Design the lid of a robot's connector box. All plugs from the cabinet go into it, and it also carries the circuit board behind it, so that both come off together.

The box's rim is 290 × 172 mm. From its centre, M6 threads stand at (±85, ±76). A 1.5 mm rubber gasket lies on the rim and leaves 270 × 136 mm clear inside.

To be mounted:
- a motor socket: opening 36 × 108, four M4 on 32 × 130
- a data socket with an M16 × 1.5 stud
- a supply socket with an M20 × 1.5 stud
- an M6 earth screw
- a board of 110 × 96 with holes on 100 × 86, on M3 standoffs that also earth its cable screens to the lid

Plugging is by hand. The box is hosed down and must keep dust out. 1,500 are needed a year.

A flat lid with many openings suits laser cutting: 4 mm S235, 290 × 172 with 15 mm corners, deburred, tapped and powder coated. Powder insulates, and a loose 400 V core could make an unearthed lid live. So the threads are plugged for the coating, and the back is masked 16 mm across at the earth screw and 8 mm across at each standoff.

The box needs no raised rim, because the gasket seals the joint. It does not seal the tapped holes, which go right through the sheet, so everything screwed into them goes in with thread locker to keep the water out.

The thickness has two jobs. The ends run 60 mm past the screws, so the sheet itself must press the gasket there. That is the weakest part of the seal and should be tested. It also takes the threads directly, which saves loose nuts behind the lid: the 1.5 mm pitch studs get 2.7 turns.

The motor socket stands upright at one end, 108 mm from the centre. Data socket, supply socket and earth screw form a column at 52 mm. The other half is left for the board, centred 56 mm to the far side, so no stud comes under it.

The model, in build123d:

```python
"""Box lid."""

from types import SimpleNamespace as Sizes
from build123d import *

PITCH = {3: 0.5, 4: 0.7, 5: 0.8, 6: 1, 8: 1.25, 10: 1.5, 12: 1.75, 16: 2}
CLEARANCE = {3: 3.4, 4: 4.5, 5: 5.5, 6: 6.6, 8: 9, 10: 11, 12: 13.5, 16: 17.5}
CARBIDE_TIP = 0.18
CENTRE = ((0, 0),)


def corners(w, h, centre=(0, 0)):
    return [(centre[0] + i * w / 2, centre[1] + j * h / 2) for i, j in ((-1, -1), (1, -1), (1, 1), (-1, 1))]


BOX_WIDE = 290
BOX_HIGH = 172
LID = 4
LID_SCREWS = corners(170, BOX_HIGH - 20)
X30, X30_CUT, X30_SCREWS = (-108, 0), (36, 108), corners(32, 130, (-108, 0))  # heavy-duty socket, size 24 B
X31, X41, EARTH = (-52, 38), (-52, -8), (-52, -50)  # data and supply sockets, earth screw
DATA_SOCKET, POWER_SOCKET = (16, 12, 18), (20, 17, 26)  # stud, coupling thread, height; no 400 V plug fits the data socket
BOARD_AT = (56, 0)
BOARD_HOLES = corners(100, 86)
BEND = 1.5


def top(z, x=0, y=0):
    return Plane((x, y, z), (1, 0, 0), (0, 0, 1))


def front(x, y=0, z=0):
    return Plane((x, y, z), (0, 1, 0), (1, 0, 0))


def spun(at, profile, centre=(0, 0)):
    """A profile of (radius, height) revolved about the plane's normal."""
    face = Face(Wire.make_polygon([(r, 0, z) for r, z in profile]))
    return at.location * Pos(*centre) * Solid.revolve(face, 360, Axis.Z)


def outline(points):
    """A face from corners (x, y) or (x, y, radius)."""
    with BuildSketch() as shape:
        turn = sum(a[0] * b[1] - a[1] * b[0] for a, b in zip(points, [*points[1:], points[0]]))
        Polygon(*[p[:2] for p in points][:: 1 if turn > 0 else -1], align=None)
        for x, y, *radius in points:
            if radius:
                fillet(shape.vertices().sort_by_distance((x, y, 0))[0], radius[0])
    return shape.face()


def rounded(w, h, radius, centre=(0, 0)):
    return outline([(*p, radius) for p in corners(w, h, centre)])


def prism(at, face, z0, z1):
    return Solid.extrude(at.offset(z0) * face, at.z_dir * (z1 - z0))


FEATURES = []  # the features of the pieces built so far, with their sizes


def noted(kind, **sizes):
    FEATURES.append(Sizes(kind=kind, **sizes))


def cut(*tools):
    add(list(tools), mode=Mode.SUBTRACT)


def tapped(at, d, depth, points=CENTRE, pitch=None, drill=None, tip=CARBIDE_TIP):
    """A thread, and the tap drill's hole three pitches deeper or as deep as drill."""
    pitch = pitch or PITCH[d]
    core, drill = round(d - pitch, 2), drill or depth + 3 * pitch
    cut(*[spun(at, [(0, -drill - tip * core), (core / 2, -drill), (core / 2, -depth), (d / 2, -depth), (d / 2, 0), (0, 0)], p) for p in points])
    noted("tap", at=at, d=d, depth=depth, points=points, pitch=pitch, core=core, drill=drill)


def circle(d, centre=(0, 0)):
    return Face(Wire.make_circle(d / 2, Plane((*centre, 0))))


def pierced(face, *holes):
    """Holes are faces, or (diameter, points)."""
    faces = [f for h in holes for f in ([h] if isinstance(h, Face) else [circle(h[0], p) for p in h[1]])]
    return Face(face.outer_wire(), [f.outer_wire() for f in faces])


def plate(t, face, *flanges):
    """A sheet on z = 0. A flange (x, way, y0, y1, face) is bent up square at the edge x, on the side way; its face is drawn with x upward from the sheet's underside."""
    extrude(face, t, (0, 0, 1))
    r = (BEND + 1) * t
    for x, way, y0, y1, flange in flanges:
        add(Solid.revolve(front(x) * outline([(y0, 0), (y1, 0), (y1, t), (y0, t)]), 90, Axis((x, 0, r), (0, -way, 0))))
        add(prism(Plane((x + way * r, 0, 0), (0, 0, 1), (-1, 0, 0)), flange, 0, way * t))
    noted("plate", t=t, face=face, flanges=flanges)


with BuildPart() as lid:
    plate(LID, pierced(rounded(BOX_WIDE, BOX_HIGH, 15), (CLEARANCE[6], LID_SCREWS), rounded(*X30_CUT, 2, X30)))
    for d, points in ((4, X30_SCREWS), (6, [EARTH]), (3, [(x + BOARD_AT[0], y + BOARD_AT[1]) for x, y in BOARD_HOLES])):
        tapped(top(LID), d, LID + 2, points)
    for (stud, _, _), place in ((DATA_SOCKET, X31), (POWER_SOCKET, X41)):
        tapped(top(LID), stud, LID + 3, [place], pitch=1.5)

result = lid.part
```
